This fitting joins a drone's folding arm to its hinge fork; 80,000 a year. Take the arm's axis as datum, with x = 0 level with the pivot. The fork's cheeks stand 56 mm apart and are 7 mm thick; a 1 mm shim goes on each side, and the 8 mm pivot bolt lies 16 mm off the axis toward the folding side. The cheeks end at x = 42 in flat stop faces, with a 1 mm x 45° lead-in along their inner edges. The arm is a 50 mm tube starting at x = 47 and glued in. On the other side, 42 mm off the axis at x = 61, a latch pin with journals of 10 and 6 mm takes a 10 mm thick link, which pulls toward the fork with up to 6.3 kN. Rotor thrust is 330 N at x = 756, across the arm and along the pivot. Cable and hose pass through from fork to tube.

Thrust bends the joint with 330 x 0.714 = 236 N m at the stop faces, so I let a flange as tall as the fork shut on both cheek ends instead of loading the pivot alone. At this volume an A380 die casting with four slides suits the hollow shape. Only the sides, stop faces, tube bore, pin holes and threads are machined.

The body is 53.9 mm wide, which leaves 0.05 mm a side beside the shims. A 45 mm long collar holds the tube, with two M5 threads to lock it. Where the collar starts, bending is about 28 MPa.

Two ears, each 8.5 mm thick at the pin, carry the latch pin. Half the pull on the 6 mm journal bears at 3,150 / (8.5 x 6) = 62 MPa. That pull presses the flange's two corners hardest, so each has a web behind it, a rib to its ear and a 2 mm cove. The middle stays open for cable and hose.

The part in FreeCAD (millimetres):

```python
"""Arm root. Its milled flange shuts on the ends of the fork's cheeks; two ears carry the latch pin."""

import math
import FreeCAD as App
import Part
from FreeCAD import Vector

SIDES = (1, -1)
DRAFT = 1.5
STOCK = 0.5  # left on cast faces that are machined
TUBE_D = 50
TUBE_START = 47
PIVOT, PIVOT_D = (0, 16), 8
FORK_END = 42
FORK_GAP = 28
FORK_HALF = 35
SHIM_T, SHIM_PLAY = 1, 0.05  # the play a side lets the arm slide in; the pivot bolt then draws the cheeks onto the shims
COLLAR_D, COLLAR_END, COLLAR_SCREW_X = 57, 92, 74
LEVER_AT = (34, -52)
LATCH_ANGLE = 20
LATCH_REACH = 28
LINK_T = 10
CAM_THROW = 0.8
CAM_JOURNAL = 10
CAM_THREAD = 6
EAR_HALF = 14
XY = App.Placement()
YZ = App.Placement(Vector(), App.Rotation(Vector(1, 1, 1), 120))  # sketches in y and z; heights run toward +x
ALONG_Y = App.Placement(Vector(), App.Rotation(Vector(1, 0, 0), 90))  # sketches in x and z; heights run toward -y


def slope(degrees):
    return math.tan(math.radians(degrees))


LATCH = App.Placement(Vector(*LEVER_AT, 0), App.Rotation(Vector(0, 0, 1), LATCH_ANGLE))
PITCH = {3: 0.5, 4: 0.7, 5: 0.8, 6: 1, 8: 1.25, 18: 1, 24: 1.5, 26: 1.5}


def span(x0, x1, y0, y1):
    return [(x0, y0), (x1, y0), (x1, y1), (x0, y1)]


def outline(corners, r=0, inset=0, z=0):
    """A closed wire through corners (x, y) or (x, y, radius), moved inward by inset."""
    points = [Vector(c[0], c[1], z) for c in corners]
    hand = math.copysign(1, sum(a.cross(b).z for a, b in zip(points, points[1:] + points[:1])))
    runs = []
    for k, p in enumerate(points):
        a, b = (p - points[k - 1]).normalize(), (points[(k + 1) % len(points)] - p).normalize()
        turn = math.atan2(a.cross(b).z, a.dot(b))
        p = p + Vector(0, 0, hand).cross(a + b).normalize() * (inset / math.cos(turn / 2))
        radius = corners[k][2] if len(corners[k]) > 2 else r
        if radius:
            radius = max(radius - inset * hand * math.copysign(1, turn), 0.3)
            back = radius * abs(math.tan(turn / 2))
            runs.append((p - a * back, p + (b - a).normalize() * (radius / math.cos(turn / 2) - radius), p + b * back))
        else:
            runs.append((p,))
    edges = []
    for run, after in zip(runs, runs[1:] + runs[:1]):
        if len(run) > 1:
            edges.append(Part.Arc(*run).toShape())
        edges.append(Part.LineSegment(run[-1], after[0]).toShape())
    return Part.Wire(edges)


def prism(corners, z0, z1, draft=0, r=0, at=XY, end_r=0):
    """The outline extruded from z0 to z1, narrowing by the draft; end_r rounds its edges at z1."""
    first = outline(corners, r, 0, z0)
    if draft:
        solid = Part.makeLoft([first, outline(corners, r, abs(z1 - z0) * slope(draft), z1)], True, True)
    else:
        solid = Part.Face(first).extrude(Vector(0, 0, z1 - z0))
    if end_r:
        solid = solid.makeFillet(end_r, [e for e in solid.Edges if abs(e.CenterOfMass.z - z1) < 1e-4])
    return solid.transformed(at.toMatrix())


def spun(profile, at=XY):
    """The profile of (radius, z) revolved about z."""
    points = [Vector(r, 0, z) for r, z in profile]
    face = Part.Face(Part.makePolygon(points + points[:1]))
    return face.revolve(Vector(0, 0, 0), Vector(0, 0, 1), 360).transformed(at.toMatrix())


def peg(d, z0, z1, draft=0, x=0, y=0, at=XY):
    profile = [(0, z0), (d / 2, z0), (d / 2 - abs(z1 - z0) * slope(draft), z1), (0, z1)]
    return spun(profile, at * App.Placement(Vector(x, y, 0), App.Rotation()))


def pad_both(corners, half, draft=DRAFT):
    """Drafted both ways from a parting at z = 0."""
    upper, lower = [prism(corners, 0, s * half, draft) for s in SIDES]
    return upper.fuse(lower).removeSplitter()


def drill(holes):
    """Holes with the drill's point; a tapped hole is drilled two pitches deeper than its thread."""
    cutters = []
    for start, along, d, depth, kind in holes:
        r = d / 2
        core, deep = ((d - PITCH[d]) / 2, depth + 2 * PITCH[d]) if kind == "tap" else (r, depth)
        steps = [(r, depth), (core, depth)] if kind == "tap" else []
        at = App.Placement(Vector(*start), App.Rotation(Vector(0, 0, 1), Vector(*along)))
        cutters.append(spun([(0, 0), (r, 0), *steps, (core, deep), (0, deep + 0.6 * core)], at))
    return cutters


DOWN = (0, 0, -1)
ROOT_HALF = FORK_GAP - SHIM_T - SHIM_PLAY
ROOT_PLAN = [(-10, 26, 9), (-10, 2, 10), (14, -29, 10), (FORK_END + 2, -29), (FORK_END + 2, 26)]
FLANGE_EDGE, FLANGE_COVE = -38, 2  # the latch presses this edge of the flange onto the fork; the cove lies in the cheeks' lead-in
FLANGE_WEB = [(24, -28), (FORK_END - 3, FLANGE_EDGE, 5), (FORK_END + 2, FLANGE_EDGE), (FORK_END + 2, -28)]  # ties each corner of that edge to the root's side
FLANGE_RIB_Y, FLANGE_RIB_END = (-32.5, -29), 64  # props each corner on an ear
CAM_AXIS = LATCH.multVec(Vector(LATCH_REACH + CAM_THROW, 0, 0))
CAM_AT = (CAM_AXIS.x, CAM_AXIS.y)
LINK_SLOT = LINK_T / 2 + 0.3
ROOT_BORE = TUBE_D + 0.1
# at, along, d, depth, kind: drill, ream or tap
ROOT_HOLES = [((*PIVOT, ROOT_HALF), DOWN, PIVOT_D, 2 * ROOT_HALF + 2, "ream"),
              *(((COLLAR_SCREW_X, 0, s * 31), (0, 0, -s), 5, 9, "tap") for s in SIDES),
              *(((*CAM_AT, s * EAR_HALF), (0, 0, -s), d + 0.1, EAR_HALF - 3, "ream") for s, d in zip(SIDES, (CAM_JOURNAL, CAM_THREAD)))]


def root_cores():
    """The cable way behind the flange and through it, the room between the webs, and the pockets in the wall on the folding side"""
    return ([prism(span(-23.5, 7, -22, 22), -11, FORK_END, 1, 4, at=YZ), prism(span(-45, -10, -21.9, 21.9), -11, 24, 1, at=YZ),
             prism(span(-45, -27, -21.9, 21.9), -11, FORK_END + 1, 1, at=YZ, end_r=FLANGE_COVE)],
            prism(span(-20, 5, -15, 15), TUBE_START + 1, FORK_END - 1, 3, 11, at=YZ),
            [prism(span(9.5, FORK_END - 0.5, s * 1.5, s * 22), -27, -11.5, 2, 3, at=ALONG_Y) for s in SIDES])


def link_way(far=60):
    return prism(span(FORK_END - 2, COLLAR_END - 2, -LINK_SLOT, LINK_SLOT), 29.5, far, -1, at=ALONG_Y)


ways, window, pockets = root_cores()
x, y = CAM_AT

root = pad_both(ROOT_PLAN, ROOT_HALF + FLANGE_COVE, 1)
root = root.fuse(pad_both(FLANGE_WEB, ROOT_HALF + FLANGE_COVE, 0.6)).removeSplitter()
flange = pad_both([(FORK_END - STOCK, FLANGE_EDGE), (TUBE_START + 2, FLANGE_EDGE, 2), (TUBE_START + 2, -12), (TUBE_START + 1, -6), (TUBE_START + 1, 31), (FORK_END - STOCK, 31)], FORK_HALF, 0.6)
root = root.fuse(flange).removeSplitter()
for s in SIDES:
    cheek = prism([(-20, s * ROOT_HALF), (FORK_END, s * ROOT_HALF, FLANGE_COVE), (FORK_END, s * 50), (-20, s * 50)], -50, 50, at=ALONG_Y)
    root = root.cut(cheek).removeSplitter()
    slant = prism([(TUBE_START, 0), (FLANGE_RIB_END, s * (EAR_HALF - 1)), (TUBE_START, s * FORK_HALF)], 0, 50, at=ALONG_Y)
    rib = prism(span(FORK_END, FLANGE_RIB_END, *FLANGE_RIB_Y), s * (EAR_HALF - 1), s * FORK_HALF, 1).common(slant)
    root = root.fuse(rib).removeSplitter()
root = root.fuse(peg(COLLAR_D + 1, TUBE_START, COLLAR_END, 1, at=YZ)).removeSplitter()
ears = pad_both([(TUBE_START, -22), (TUBE_START, -39), (x - 4, y - 11, 8.5), (x + 8.5, y - 6.5, 8.5), (x + 14, -22)], EAR_HALF)
root = root.fuse(ears).removeSplitter()
root = root.cut([*ways, window, *pockets, link_way()]).removeSplitter()
for s in SIDES:
    root = root.fuse(peg(13, s * 24, s * 31, 5, COLLAR_SCREW_X, 0)).removeSplitter()
root = root.cut(peg(ROOT_BORE, COLLAR_END, TUBE_START, at=YZ)).removeSplitter()
root = root.cut(peg(ROOT_BORE + 1, COLLAR_END, COLLAR_END - 1, 45, at=YZ)).removeSplitter()
root = root.cut(drill(ROOT_HOLES)).removeSplitter()

result = root
Part.show(result)
```
